A cable hose ends on top of a robot's arm in a bought fitting with a male M32 × 1.5 thread, 12 mm long, under a 50 mm wide collar, and its tug must go into a 3 mm steel bracket and not into the plastic cover. The bracket has a 38.4 mm hole and lies 10 mm below the cover's outer face, where the fitting's collar should sit; the cover has an opening 52.2 mm across there and must lift off over everything. The joint to the bracket is permanent and must not loosen as the hose swings; 2,000 are needed a year, for dry rooms.

A 3 mm sheet holds only two turns of a 1.5 mm pitch, so the thread needs a body of its own, joined for good to the bracket. S235 welds well, and the ring is turned and threaded from bar. Zinc plating follows the welding, so the weld is covered too.

The body is 50 mm across, as wide as the fitting's collar, so the cover's opening passes both with 1.1 mm to spare. It stands 10 mm high and brings the collar level with the cover's face.

Below it, a 38 mm spigot, 3 mm long, drops into the bracket's hole. It centres the ring for welding and leaves 3 mm of wall round the thread. The thread runs through all 13 mm, so the fitting's 12 mm engage fully.

The part in OpenSCAD (millimetres):

```openscad
// Gland ring.

$fn = 96;

LEAD_IN = 0.5;
GLAND_THREAD = 32;
GLAND_NUT_D = 50;
BRACKET_THICK = 3;
BRACKET_DROP = 10;
RING_SPIGOT = 38;

// The outline of a round face from z0 up to z1, chamfered at both ends.
function barrel(d, z0, z1, edge = LEAD_IN) = [
    [d / 2 - edge, z0],
    [d / 2, z0 + edge],
    [d / 2, z1 - edge],
    [d / 2 - edge, z1]
];

function gland_ring_outline() = concat(
    [[RING_SPIGOT / 2, -BRACKET_THICK], [RING_SPIGOT / 2, 0]],
    barrel(GLAND_NUT_D, 0, BRACKET_DROP)
);

module gland_ring() {
    rotate_extrude()
        polygon(concat(
            [[GLAND_THREAD / 2, -BRACKET_THICK]],  // M32 x 1.5
            gland_ring_outline(),
            [[GLAND_THREAD / 2, BRACKET_DROP]]
        ));
}

gland_ring();
```
